- Joins the column of a towed camera crane to its cross-shaped dolly frame. The same plate is used above and below the frame.
- Datum: the column's axis. Four box arms, 50 mm wide and 90 mm high, lie between the two plates on the diagonals and start 30 mm from the axis.
- One M12 bolt passes through each arm and both plates, 180 mm from the axis.
- The upper plate carries a tube of 120 mm outside and 114 mm inside diameter, and four upright ribs on the diagonals that reach 152 mm out.
- The tube's inside must stay open to the air at its foot.
- Loads: 2.5 kN down, 450 N m overturning, 433 N m of twist.
- Indoor use, pushed over door sills.
- 80 a year.

The plate has to spread the column's overturning moment into four bolts. The worst direction is along a diagonal, where 450 N m puts 450 / (2 × 0.18) = 1.25 kN on one bolt.

I laser-cut it from 7.94 mm S235, which welds to the arms and to the column. From a rib's end to its bolt is 28 mm. Even if only a 50 mm wide strip bends there, the stress is about 67 MPa.

A 290 mm square puts its corners over the arms, where the bolts are. It leaves 11 mm of steel between each 13.5 mm hole and the plate's edge. The corners are rounded to 14 mm because people walk past them.

The 100 mm hole in the middle vents the column, and still leaves the tube's whole rim on steel. The plate is symmetrical, so one drawing serves both places.

CAD program (FreeCAD, mm):

```python
"""Base plate."""

import math
import FreeCAD as App
import Part
from FreeCAD import Vector

PLATE_8 = 7.94
ARM_ANGLES = (45, 135, 225, 315)
BASE_SIDE, BASE_T, BASE_BOLT_R = 290, PLATE_8, 180
CLEARANCE = {3: 3.4, 4: 4.5, 5: 5.5, 6: 6.6, 8: 9, 10: 11, 12: 13.5}
UP = Vector(0, 0, 1)


def polar(radius, degrees):
    return radius * math.cos(math.radians(degrees)), radius * math.sin(math.radians(degrees))


def circle_of(pcd, count, start=0):
    return [polar(pcd / 2, start + 360 * k / count) for k in range(count)]


def at_height(z, points):
    return [(u, v, z) for u, v in points]


def pegs(d, length, way, points):
    """Cylinders that start at the points and run along way."""
    return [Part.makeCylinder(d / 2, length, Vector(*p), way) for p in points]


plate = Part.makeBox(BASE_SIDE, BASE_SIDE, BASE_T, Vector(-BASE_SIDE / 2, -BASE_SIDE / 2, 0))
corners = [e for e in plate.Edges if e.BoundBox.ZLength > BASE_T / 2]
plate = plate.makeFillet(14, corners)
plate = plate.cut(pegs(CLEARANCE[12], BASE_T, UP, at_height(0, circle_of(2 * BASE_BOLT_R, 4, ARM_ANGLES[0]))))
plate = plate.cut(pegs(100, BASE_T, UP, [(0, 0, 0)]))  # vents the column

result = plate
Part.show(result)
```
